Fitters open this transfer switch's door with the supplies live, so each row of eight 400 V terminals needs a finger-safe guard. Datum: front face of the switch lids, middle of the row, centre line of the switch.

- Terminals: x ±15, ±41, ±67, ±93. Undersides of their contacts: z -28.5.
- Pole bodies end at y 62. Cables up to 70 mm² leave toward +y below the contacts; unused ways stay shut.
- In one of its two places, four copper bars 4 thick cross at y 79, 89, 99 and 109, from z -14.5 to -0.5.
- The tray behind is 216 wide and reaches y 120. Its rim lies at z -42.3, its barriers, midway between terminals, at z -30.8.
- Screw bosses for 2.9 tapping screws: x ±28, y 38.5.
- In the other place, hoods 13.6 wide stand at each terminal's x, up to y 43.2.

Stay within x ±109, or ±108 up to y 62. Dry room, 40 °C. 6,000 a year.

The guard must hide eight live terminals, yet let any of them take a cable later. At 6,000 a year I mould it in flame-retardant polycarbonate, with walls and roof of 2.

The box starts at y 45, clear of the hoods. Only two screw ears reach back between them: they are 9 wide in gaps of 12.4. At 2 thick, like the roof, they would be too weak: the far edge lies 79 past the screw heads, so a pull of 10 N there would put 66 MPa into them, polycarbonate yields at about 60, and the guard would stay bent open over live copper. So they are 4 thick over their whole length, up to y 54, which brings this down to 16 MPa. Through ear and lid, 4 and 2 thick, a 2.9 x 13 screw still reaches 7 into its boss. Seven barriers hang down to z -30.5, past the contacts and to within 0.3 of the tray's barriers. They end at y 74.3, 2.7 before the first copper bar. Three ribs, 1.4 thick, hang in the 6 mm gaps between the bars.

Each cable way is closed by a tab 1.1 thick, held only along its top edge. The slits beside it taper from 2.8 to 1.1, too narrow for a finger. Broken out, the way is at least 16 wide and 16.5 high.

The side walls' edges lean 3° where the mould shuts on itself, which leaves a wedge of up to 2.8 beside the pole bodies. Slots 12 x 2 in the roof vent each way.

The part in CadQuery (millimetres):

```python
"""Terminal shroud. Covers eight terminals, with a barrier between each two; a cable way stays shut until the installer breaks its tab out"""

import cadquery as cq

BOTH = (1, -1)
WALL = 2
RIB = 1.6
CORNER_R = 1
ROOT_R = 0.5
DRAFT = 0.5
SKIN_DRAFT = 1
SHUT_DRAFT = 3
LEFT = -166
SPLIT = 50
HALF = 62  # the pole bodies end at this y
LID_TOP = 62
PITCH = 26
BODY_W = (SPLIT - LEFT) / 2
POWER_X = (LEFT + SPLIT) / 2
BODY_X = (POWER_X - BODY_W / 2, POWER_X + BODY_W / 2)  # switch I, switch II
POLES = [(k - 1.5) * PITCH for k in range(4)]
BOSS_Y = 38.5
SCREW_CLEAR = 3.2
BAR_T = 4
BLADE_LEVEL = 33.5
BRIDGING_FOOT = 45
BRIDGING_FIRST = 77
BRIDGING_STEP = 10
SHROUD_FROM, SHROUD_START, SHROUD_TO, SHROUD_DEEP = 45, HALF + 2.4, 120, 42  # the side walls' edges lean up to 0.2 from the pole bodies
SHROUD_POLES = [body - POWER_X + x for body in BODY_X for x in POLES]
SHROUD_COMB, SHROUD_COMB_W = BLADE_LEVEL + 3 - LID_TOP, 15  # the width is between the slits' middles
BARRIER_L, BARRIER_FOOT, SPACER_T, SPACER_H = 12, BLADE_LEVEL - 2, 1.4, 8
SHROUD_VENT, SHROUD_VENT_Y, SHROUD_VENT_PITCH = (12, 2), HALF + 7, 5
SCREW_EAR = (20, 9, 4)  # length, width and thickness; at 2 thick a pull of 10 N at the far edge would bend them for good
INNER_BOSS_X = BODY_W / 2 - PITCH
BARRIERS = [(a + b) / 2 for a, b in zip(SHROUD_POLES, SHROUD_POLES[1:])]
BREAK_OUT_T, BREAK_OUT_SLIT = 1.1, 2.8  # the slit narrows from the rim to 1.1


def bridging_reach(pole):
    """From the tips of a link's legs to the middle of its bar."""
    return BRIDGING_FIRST + pole * BRIDGING_STEP + BAR_T / 2 - BRIDGING_FOOT


def shroud_inside():
    width, length = 2 * (BODY_W - WALL), SHROUD_TO - WALL
    profile = cq.Sketch().push([(0, length / 2)]).rect(width, length).reset().vertices().fillet(CORNER_R)
    return cq.Workplane("XY", origin=(0, 0, -SHROUD_DEEP)).placeSketch(profile).extrude(SHROUD_DEEP, taper=DRAFT)


def shroud_comb():
    """Round each cable way's thin tab: a tapered slit at both sides, and a recess behind."""
    back = SHROUD_TO - BREAK_OUT_T
    height = SHROUD_COMB + SHROUD_DEEP
    return (
        cq.Workplane("XY", origin=(0, 0, -SHROUD_DEEP))
        .pushPoints([(x, back - WALL) for x in SHROUD_POLES])
        .rect(SHROUD_COMB_W, 2 * WALL)
        .extrude(height, taper=DRAFT)
        .pushPoints([(x + s * SHROUD_COMB_W / 2, back) for x in SHROUD_POLES for s in BOTH])
        .rect(BREAK_OUT_SLIT, 3 * WALL)
        .extrude(height, taper=SHUT_DRAFT)
    )


def shroud_step():
    """Where the shroud lies over the pole bodies."""
    return (
        cq.Workplane("XY", origin=(0, 0, -SHROUD_DEEP))
        .center(0, SHROUD_START / 2)
        .rect(4 * BODY_W, SHROUD_START)
        .extrude(SHROUD_DEEP, taper=SHUT_DRAFT)
    )


def screw_ears(screws):
    """Tongues that reach from a moulding to its screws; (x, y, side): the side on which the moulding lies."""
    length, wide, thick = SCREW_EAR
    return (
        cq.Workplane("XY")
        .pushPoints([(x, y + side * (length - wide) / 2) for x, y, side in screws])
        .slot2D(length, wide, 90)
        .extrude(thick, taper=DRAFT)
    )


def is_root(edge):
    """The roots of walls and ribs under the roof, and of the spacers' ends on the side walls."""
    c = edge.Center()
    under_roof = abs(c.z) < 0.01
    spacer_end = -SPACER_H - 0.01 < c.z < 0 and abs(c.x) > BODY_W - 2 * WALL
    return c.y > HALF and (under_roof or spacer_end)


ears = [(s * INNER_BOSS_X, BOSS_Y) for s in BOTH]
spacers = [BRIDGING_FOOT + bridging_reach(k + 0.5) for k in range(len(POLES) - 1)]

outline = (
    cq.Sketch()
    .push([(0, (SHROUD_FROM + SHROUD_TO) / 2)])
    .rect(2 * BODY_W, SHROUD_TO - SHROUD_FROM)
    .reset()
    .vertices("<Y")
    .fillet(WALL)
    .reset()
    .vertices(">Y")
    .fillet(WALL + CORNER_R)
)
barriers = (
    cq.Workplane("XY")
    .pushPoints([(x, HALF + 0.3 + BARRIER_L / 2) for x in BARRIERS])
    .rect(RIB, BARRIER_L)
    .extrude(LID_TOP - BARRIER_FOOT, taper=DRAFT)
    .mirror("XY")
)
# ribs between the bridging links
spacer_ribs = (
    cq.Workplane("XY")
    .pushPoints([(0, y) for y in spacers])
    .rect(2 * BODY_W - WALL, SPACER_T)
    .extrude(SPACER_H, taper=DRAFT)
    .mirror("XY")
)
screw_holes = cq.Workplane("XY").pushPoints(ears).circle(SCREW_CLEAR / 2).extrude(SCREW_EAR[2])
vents = (
    cq.Workplane("XY")
    .pushPoints([(x + k * SHROUD_VENT_PITCH, SHROUD_VENT_Y) for x in SHROUD_POLES for k in (-1, 0, 1)])
    .slot2D(*SHROUD_VENT, 90)
    .extrude(WALL, taper=SKIN_DRAFT)
    .mirror("XY")
    .translate((0, 0, WALL))
)

shroud = (
    cq.Workplane("XY", origin=(0, 0, -SHROUD_DEEP))
    .placeSketch(outline)
    .extrude(SHROUD_DEEP + WALL, taper=DRAFT)
    .cut(shroud_inside())
    .cut(shroud_step())
    .union(screw_ears([(x, y, 1) for x, y in ears]))
)
# where the ears meet the roof's front edge
shroud = shroud.edges(
    cq.selectors.BoxSelector((-BODY_W / 2, SHROUD_FROM, WALL / 4), (BODY_W / 2, SHROUD_FROM + 1, WALL * 3 / 4))
).fillet(WALL)
shroud = shroud.union(barriers).union(spacer_ribs)
shroud = shroud.edges().filter(is_root).fillet(ROOT_R)
shroud = shroud.cut(screw_holes).cut(shroud_comb()).cut(vents)

result = shroud
```
